Design the piece between a robot's tool clamp and its air gripper.

Datum: the clamp's lower face, on the tool's axis; x points to the dowel.

1. The clamp has a flange of 78 mm, a centre bore of 18 mm, and four M4 screws from above on a 58 mm circle at 45° to x. They enter this piece by 8 mm. A 4 mm dowel lies on the same circle, on x; the flange has a second reamed hole of 4 mm opposite.
2. The gripper's top is 40 x 58 mm (x, y), with a centring recess of 12 mm, 3 mm deep, and four M4 threads, 9 mm deep, at x ±10, y ±22.
3. The gripper's top must hang 25 to 40 mm below the datum, so that its fingers reach the work.
4. Loads: a 5 kg part, 100 N of upward pressing, and 6.4 N m of turning torque.
5. The gripper must keep its angle when the tool is removed and refitted.
6. 400 a year.

Two bolt patterns that don't match need a piece with screws from one side and threads on the other. It is a disc of 78 mm, flush with the clamp's flange, and 32 mm thick, turned from 6061 bar with a pilot at each end and then drilled.

The upper pilot is 3 mm high for the clamp's bore, the lower 2.5 mm for the gripper's 3 mm recess. The gripper's screws go in from above, in counterbores 20 mm deep. That leaves 12 mm of metal under the heads, so M4 x 20 screws reach 8 mm into the gripper.

The dowel is pressed into this piece and stands 6 mm out of it. It fixes the angle, but with both of the clamp's holes open not which way round: the tool can go back half a turn out. As drawn, need 5 is missed. So the clamp's designer is asked to close the second hole before the tool is used, with a 4 x 12 dowel, glued in flush with the clamp's lower face. Half a turn out, this piece's dowel then strikes that plug and holds the faces 6 mm apart. With the plug in, the tool seats one way only, and need 5 is met. Alone, the dowel on x would carry 6.4 / 0.029 = 220 N. Apart from its holes the disc is solid and weighs about 0.4 kg, the price of a simple turned shape.

The model, in build123d:

```python
"""Gripper adapter."""

import math
from dataclasses import dataclass
from build123d import *

DRAFT = 1  # degrees, the default of lean(); this part has no draft
FIT = 0.04  # comes off a pilot that has no fit of its own
PITCH = {2.5: 0.45, 3: 0.5, 4: 0.7, 5: 0.8, 6: 1, 8: 1.25}
CLEAR = {3: 3.4, 4: 4.5, 5: 5.5, 6: 6.6, 8: 9}
TOOL_FLANGE_D = 78
TOOL_CIRCLE = 58
TOOL_BORE = 18
ADAPTER_H, GRIPPER_PATTERN, GRIPPER_PILOT = 32, (20, 44), 12


def lean(height, angle=DRAFT):
    return height * math.tan(math.radians(angle))


def polar(r, angle, x=0, y=0):
    return x + r * math.cos(math.radians(angle)), y + r * math.sin(math.radians(angle))


def circle(d, count, start=0, x=0, y=0):
    return [polar(d / 2, start + 360 * k / count, x, y) for k in range(count)]


def corners(width, height, x=0, y=0):
    return [(x + i * width / 2, y + k * height / 2) for i, k in ((1, 1), (-1, 1), (-1, -1), (1, -1))]


def up(z):
    return Plane.XY.offset(z)


def polygon(points, r=0):
    area = sum(a[0] * b[1] - b[0] * a[1] for a, b in zip(points, points[1:] + points[:1]))
    with BuildSketch() as sketch:
        Polygon(*(points if area > 0 else points[::-1]), align=None)
        if r:
            fillet(sketch.vertices(), r)
    return sketch.sketch


def spin(points, mode=Mode.ADD, x=0):
    """Revolves a half section (r, z) about an upright axis."""
    revolve(Pos(x, 0, 0) * Plane.XZ.location * polygon(points), Axis((x, 0, 0), (0, 0, 1)), mode=mode)


def stepped(z, *steps, edge=0.5, bore=False):
    """The line (r, z) of a turned outside or bore, from steps (diameter, up to z); edges that stand out are chamfered."""
    way, line = -1 if bore else 1, []
    for k, (d, top) in enumerate(steps):
        proud = [not 0 <= n < len(steps) or way * (d - steps[n][0]) > 2 * edge for n in (k - 1, k + 1)]
        r = d / 2
        line += [(r - way * edge, z), (r, z + edge)] if edge and proud[0] else [(r, z)]
        line += [(r, top - edge), (r - way * edge, top)] if edge and proud[1] else [(r, top)]
        z = top
    return line


@dataclass
class Section:
    """A turned piece: its outside and its bore, both from the bottom up."""

    outside: list
    bore: list = None

    def spin(self):
        spin(self.outside + (self.bore[::-1] if self.bore else [(0, self.outside[-1][1]), (0, self.outside[0][1])]))


@dataclass
class Holes:
    """Like holes in one face, whose z points out of the metal. Threads are drawn at their major diameter."""

    face: Plane
    spots: list
    d: float
    depth: float
    blind: bool = False
    pitch: float = 0
    reamed: bool = False
    counterbore: tuple = ()  # diameter, depth
    countersink: float = 0
    point: float = 140  # of the drill

    @property
    def drill_d(self):
        return round(self.d - (self.pitch or 0.2 * self.reamed), 1)

    @property
    def drill_depth(self):
        """To the end of the full diameter."""
        return self.depth + self.blind * (round(2 * self.pitch, 1) or self.reamed)

    def places(self, lift=0):
        return [self.face.location * Pos(x, y, lift) for x, y in self.spots]

    def threads(self):
        return [{"male": False, "d": self.d, "pitch": self.pitch, "from": p.position, "to": (p * Pos(0, 0, -self.depth)).position} for p in self.places()]

    def shape(self):
        r, core = self.d / 2, self.drill_d / 2
        line = [(r, 0)]
        if self.counterbore:
            line = [(self.counterbore[0] / 2, 0), (self.counterbore[0] / 2, -self.counterbore[1]), (r, -self.counterbore[1])]
        if self.countersink:
            line = [(self.countersink / 2, 0), (r, r - self.countersink / 2)]
        line += [(r, -self.depth)]
        if self.blind and core < r:
            line += [(core, -self.depth), (core, -self.drill_depth)]
        with BuildPart() as hole:
            spin([(0, 0), *line, (0, -self.drill_depth - self.blind * lean(core, 90 - self.point / 2))])
        return hole.part


def tapped(face, spots, size, depth, blind=True, pitch=0):
    return Holes(face, spots, size, depth, blind, pitch or PITCH[size])


def passing(face, spots, size, depth, **mouth):
    return Holes(face, spots, CLEAR[size], depth, **mouth)


def drill(*groups):
    for holes in groups:
        shape = holes.shape()
        with Locations(*holes.places()):
            add(shape, mode=Mode.SUBTRACT)


def turned_piece(section, *holes):
    with BuildPart() as piece:
        section.spin()
        drill(*holes)
    return piece.part


ADAPTER_SECTION = Section(stepped(-ADAPTER_H - 2.5, (GRIPPER_PILOT - FIT, -ADAPTER_H), (TOOL_FLANGE_D, 0), (TOOL_BORE - FIT, 3)))
ADAPTER_HOLES = [tapped(up(0), circle(TOOL_CIRCLE, 4, 45), 4, 10), passing(up(0), corners(*GRIPPER_PATTERN), 4, ADAPTER_H, counterbore=(8, ADAPTER_H - 12)),
                 Holes(up(0), [(TOOL_CIRCLE / 2, 0)], 4, 6, True, reamed=True)]  # for the dowel; the clamp's opposite hole must be plugged, so that the tool seats one way only

result = turned_piece(ADAPTER_SECTION, *ADAPTER_HOLES)
```
